- Joins the servo motor of an electric cylinder to its screw bearings and passes the thrust on. Datum: motor face, z = 0, on the axis.
- Motor: pilot 70 dia., 3 high; plain M5 holes on a 90 circle at 45°, 135° and so on. It must come off without freeing the bearings.
- Six pillars, 11.1 dia., meet the mount at z = 0 on a 118 circle from 30°; M8 studs, 12 long.
- Bearing housing: 128 dia., face at z = 80, bore 47, three M6 threads on a 113 circle from 0°.
- Bearing outer rings, 47 dia., start at z = 89 over a shim with a 37 bore, 0.5 thick as drawn and picked for each pair of bearings. They need a nip of 0.03.
- Inside turn a coupling, 40 dia., z = 10 to 76, and a nut, 32 dia., z = 79 to 89. The coupling needs air.
- Two 3 mm leads pass at radius 56, 180°.
- Thrust 2.4 kN, peak 8.1 kN. Indoors. 480 a year.

Everything here is round and on one axis, so the mount is turned from 6061-T6, then drilled and anodised.

The bearings decide the top. A spigot of 46.95 enters the housing and stands 8.53 above the 80 mm face: 9, less the shim, plus the nip. Its end face, inside the chamfer, has 273 mm², so the 8.1 kN peak presses it with 30 MPa. The 42 bore clears the nut by 5 all round.

Below z = 60 the bore opens to 62 round most of the coupling, and two 8 mm side holes air it. A collar of 138 x 34 gives the pillars a full seat and M8 threads 15 deep; above it the body drops to the housing's 128.

Three long M6 screws, sunk 32 into the collar, hold the mount to the housing. The motor has four M5 threads of its own, so removing it leaves the bearings clamped. An 8 mm hole passes the leads.

The model, in CadQuery:

```python
"""Motor mount. Its spigot clamps the outer rings of the screw's bearings through a shim. It stays on when the motor comes off."""

import math
import cadquery as cq

PITCH = {3: 0.5, 4: 0.7, 5: 0.8, 6: 1.0, 8: 1.25, 24: 3.0}
CLEAR = {3: 3.4, 4: 4.5, 5: 5.5, 6: 6.6, 8: 9.0}
DRILL_POINT = 140
LEAD_IN = 0.5
TWELFTHS = range(30, 360, 60)
THIRDS = (0, 120, 240)
DIAGONALS = (45, 135, 225, 315)
PILOT_PLAY = 0.05
PILLAR_R = 59
PILLAR_TAP = 15
CAP_BORE_D = 11
MOTOR_PILOT = 70
MOTOR_PCD = 90
LEAD_WAY_D, LEAD_WAY_R = 8, 56  # for the two leads
COLLAR_D, COLLAR_H, BODY_D, MOUNT_H = 138, 34, 128, 80
MOUNT_ROOM, MOUNT_ROOM_H, MOUNT_BORE, MOUNT_SPIGOT = 62, 60, 42, 9
MOUNT_SCREW_R, MOUNT_SCREW_SINK = 56.5, 32
PORT_D, PORTS, PORT_Z = 8, (60, 300), 19
BEARING_D = 47
SHIM_T = 0.5
SHIM_NIP = 0.03
MOUNT_TOP = MOUNT_H + MOUNT_SPIGOT - SHIM_T + SHIM_NIP


def sin(degrees):
    return math.sin(math.radians(degrees))


def cos(degrees):
    return math.cos(math.radians(degrees))


def tan(degrees):
    return math.tan(math.radians(degrees))


def ring(radius, angles, z=0):
    return [(radius * cos(a), radius * sin(a), z) for a in angles]


def turned(outline):
    """Revolves an outline of (radius, z) about z."""
    return cq.Workplane("XZ").polyline(outline).close().revolve(360, (0, 0, 0), (0, 1, 0))


def broken(outline, *corners, by=LEAD_IN):
    """The outline with a chamfer at each corner whose number is given."""
    out = []
    for k, point in enumerate(outline):
        if k not in corners:
            out.append(point)
            continue
        here = cq.Vector(*point)
        for step in (-1, 1):
            along = (cq.Vector(*outline[(k + step) % len(outline)]) - here).normalized()
            out.append((here + along * by).toTuple()[:2])
    return out


def drill(d, depth, point=DRILL_POINT):
    """A drill that points up from the origin; it ends in the drill's point, or flat."""
    tip = depth + (d / 2 / tan(point / 2) if point else 0)
    return turned([(0, 0), (0, tip), (d / 2, depth), (d / 2, 0)])


def drilled(body, points, d, depth, point=DRILL_POINT):
    """The body with a hole up from each point."""
    tool = drill(d, depth, point)
    for p in points:
        body = body.cut(tool.translate(p))
    return body


def core(size):
    return round(size - PITCH[size] + 0.01, 1)


def tapped(body, points, size, depth):
    """A blind thread, drilled three pitches deeper."""
    body = drilled(body, points, size, depth, point=False)
    return drilled(body, points, core(size), depth + 3 * PITCH[size])


LEAD_WAY = [(-LEAD_WAY_R, 0, 0)]
MOTOR_SCREWS = ring(MOTOR_PCD / 2, DIAGONALS)

spigot, top = (BEARING_D - PILOT_PLAY) / 2, MOUNT_TOP
outside = [(MOTOR_PILOT / 2, 0), (COLLAR_D / 2, 0), (COLLAR_D / 2, COLLAR_H), (BODY_D / 2, COLLAR_H), (BODY_D / 2, MOUNT_H), (spigot, MOUNT_H), (spigot, top)]
inside = [(MOUNT_BORE / 2, top), (MOUNT_BORE / 2, MOUNT_ROOM_H), (MOUNT_ROOM / 2, MOUNT_ROOM_H), (MOUNT_ROOM / 2, 4), (MOTOR_PILOT / 2, 4)]

mount = turned(broken(outside + inside, 0, 1, 2, 4, 6))
mount = tapped(mount, ring(PILLAR_R, TWELFTHS), 8, PILLAR_TAP)
mount = drilled(mount, ring(MOUNT_SCREW_R, THIRDS), CLEAR[6], MOUNT_H)
mount = drilled(mount, ring(MOUNT_SCREW_R, THIRDS), CAP_BORE_D, MOUNT_SCREW_SINK, point=False)
mount = tapped(mount, MOTOR_SCREWS, 5, PILLAR_TAP)
mount = drilled(mount, LEAD_WAY, LEAD_WAY_D, MOUNT_H)

# they air the coupling
port = (
    drill(PORT_D, (COLLAR_D - MOUNT_ROOM) / 2 + 1)
    .rotate((0, 0, 0), (0, 1, 0), -90)
    .translate((COLLAR_D / 2, 0, PORT_Z))
)
for angle in PORTS:
    mount = mount.cut(port.rotate((0, 0, 0), (0, 0, 1), angle))

result = mount
```
